Hoists lift a loaded wafer pod, 50 N, by a flange on its roof, which rests on four 12 mm bosses at (±50, ±44) mm from the pod's axis. Each boss takes a thread-forming screw, 3.5 x 10 mm; over its head a soft cap plugs the flange, in a mouth 10.8 mm wide and 2.5 mm deep. The gripper expects a plate 138 mm square from 18 to 24 mm above the bosses, with 90° notches 6.4 mm deep at y = −30 and 0 on the +x edge, y = 0 on −x, x = −48 and 0 on +y, and x = −28, 0 and 48 on −y; it centres in a 45° cone that narrows from 50 mm at the top to 28 mm, and in three half-round grooves of 3 mm radius in the underside, which run outward from 51 mm: two along x at y = 33.5, and one toward −y at x = 0. Static mustn't build up on it; 300 a year go with openers, and far more with pods sold alone.

The gripper fixes the outline, and the pod's large numbers pay for a mould. Dissipative polycarbonate lets charge leak away into the gripper.

A solid plate 6 mm thick would sink as it cools. I therefore make a 3 mm floor with a 2.5 mm rim and a ring round the cone. The grooves are 3 mm deep and would cut right through that floor, so a ridge of 5 mm radius runs over each and keeps 2 mm of wall.

If the hoist lifts at two opposite edges, each takes 25 N, up to 18.5 mm from the legs. On a strip of floor 100 mm wide that gives 25 x 18.5 / 150 = 3 MPa, which is little.

Four legs taper from 13 to 12 mm and are hollow, so that a short screw clamps only the 2.5 mm at their foot. Webs 2 mm thick tie them in pairs against a sideways pull. The plate's corners are cut by 12 mm.

The part in CadQuery (millimetres):

```python
"""Robot flange. Stands on its four legs at z = 0; the notches, the cone and the three grooves under it locate a hoist's gripper."""

from math import cos, radians, tan
import cadquery as cq


def slope(angle):
    return tan(radians(angle))


def corners(x, y):
    return [(x, y), (-x, y), (-x, -y), (x, -y)]


def mirrored(half):
    """A closed outline from its half on the side of +u."""
    return [*half, *[(-u, v) for u, v in reversed(half) if u]]


SIDES = (1, -1)
DRAFT, LEAST_DRAFT = 1, 0.5
CLIP_PLAY = 0.1
WALL = 2.5
ROOT_R = 1
RIB_ROOT_R = 0.7
LEGS = corners(50, 44)
BIG_CLEAR = 3.9
CAP_BORE, CAP_PLUG_L, LEG_BORE = 10.8, 2.4, 8.6
FLANGE_W, FLANGE_CORNER, FLANGE_Z, FLANGE_H, FLANGE_FLOOR = 138, 12, 18, 6, 3
FLANGE_NOTCH, FLANGE_R, FLANGE_EDGE_R = 7, 1.5, 0.8
FLANGE_NOTCHES = {0: (-30, 0), 90: (0, 48), 180: (0,), 270: (-28, 0, 48)}
FLANGE_RING_D, FLANGE_CONE_D, FLANGE_LEG_D, FLANGE_LEG_DRAFT = 54, 50, 13, 1.5
FLANGE_CONE_H = 11
FLANGE_GROOVES, FLANGE_GROOVE_FROM, FLANGE_GROOVE_R = {0: 33.5, 180: -33.5, 270: 0}, 51, 3
FLANGE_RIDGE_R = 5
FLANGE_WEB, FLANGE_WEB_T = [(45, FLANGE_Z), (45, 3), (32.5, 9.5)], 2


def level(z):
    return cq.Workplane("XY", origin=(0, 0, z))


def turned(turn, x, y, z=0):
    """A place at that point, turned about the z axis."""
    return cq.Location((0, 0, 0), (0, 0, 1), turn) * cq.Location((x, y, z))


def peg(d, z0, z1, draft=LEAST_DRAFT):
    """A moulded boss or core pin: d across at z0, narrowing toward z1."""
    radii = [d / 2, d / 2 - abs(z1 - z0) * slope(draft)]
    if z1 < z0:
        radii.reverse()
    return cq.Workplane(obj=cq.Solid.makeCone(*radii, abs(z1 - z0), cq.Vector(0, 0, min(z0, z1))))


def on_legs(tool):
    return cq.Workplane("XY").pushPoints(LEGS).eachpoint(tool.val())


def flange_plan(inset):
    half, slant = FLANGE_W / 2, inset / cos(radians(45))
    return (
        cq.Sketch()
        .rect(FLANGE_W - 2 * inset, FLANGE_W - 2 * inset)
        .push(corners(half, half))
        .regularPolygon(FLANGE_CORNER + slant, 4, mode="s")
        .reset()
        .push([turned(turn, half, v) for turn, notches in FLANGE_NOTCHES.items() for v in notches])
        .regularPolygon(FLANGE_NOTCH + slant, 4, mode="s")
        .reset()
        .vertices()
        .fillet(FLANGE_R)
    )


def flange_grooves(radius):
    groove = (
        cq.Workplane("YZ")
        .circle(radius)
        .extrude(FLANGE_W / 4)
        .union(cq.Workplane("YZ").sphere(radius))
    )
    places = [turned(turn, FLANGE_GROOVE_FROM + FLANGE_GROOVE_R, v, FLANGE_Z) for turn, v in FLANGE_GROOVES.items()]
    return cq.Workplane("XY").pushPoints(places).eachpoint(groove.val())


floor, top = FLANGE_Z + FLANGE_FLOOR, FLANGE_Z + FLANGE_H

# the tray between its rim and its ring, less the ridges over the grooves
tray = (
    level(top)
    .placeSketch(flange_plan(WALL))
    .extrude(floor - top, taper=DRAFT)
    .cut(peg(FLANGE_RING_D, floor, top, DRAFT))
    .faces("<Z")
    .edges()
    .fillet(ROOT_R)
    .cut(flange_grooves(FLANGE_RIDGE_R))
)

# the ribs between the legs thin away from their roots
ribs = (
    level(FLANGE_Z)
    .pushPoints([(0, side * LEGS[0][1]) for side in SIDES])
    .rect(2 * FLANGE_WEB[0][0], FLANGE_WEB_T)
    .extrude(-FLANGE_Z, taper=DRAFT)
    .intersect(cq.Workplane("XZ").polyline(mirrored(FLANGE_WEB)).close().extrude(FLANGE_W / 2, both=True))
)

flange = (
    level(FLANGE_Z)
    .placeSketch(flange_plan(0))
    .extrude(FLANGE_H, taper=DRAFT)
    .cut(tray)
    .edges(">Z")
    .fillet(FLANGE_EDGE_R)
    .union(peg(FLANGE_CONE_D - 2 * FLANGE_H + 2 * WALL / cos(radians(45)), FLANGE_Z, top - FLANGE_CONE_H - WALL / 2, 45))
    .union(ribs)
    .union(on_legs(peg(FLANGE_LEG_D, FLANGE_Z, 0, FLANGE_LEG_DRAFT)))
)

# the roots of the cone, the ribs and the legs, inside the flange's own outline
inside = FLANGE_W / 2 - FLANGE_NOTCH - 2
flange = (
    flange.edges(cq.selectors.BoxSelector((-inside, -inside, FLANGE_Z - 0.01), (inside, inside, FLANGE_Z + 0.01)))
    .fillet(RIB_ROOT_R)
    .cut(flange_grooves(FLANGE_GROOVE_R))
    .cut(peg(FLANGE_CONE_D, top, top - FLANGE_CONE_H, 45))
    .cut(level(0).circle(FLANGE_CONE_D / 2 - FLANGE_CONE_H).extrude(top))
)

leg_bore = peg(LEG_BORE, floor, WALL).faces("<Z").edges().fillet(RIB_ROOT_R)
flange = (
    flange.cut(on_legs(peg(CAP_BORE, floor, floor - CAP_PLUG_L - CLIP_PLAY)))
    .cut(on_legs(leg_bore))
    .cut(level(0).pushPoints(LEGS).circle(BIG_CLEAR / 2).extrude(WALL))
)

result = flange
```
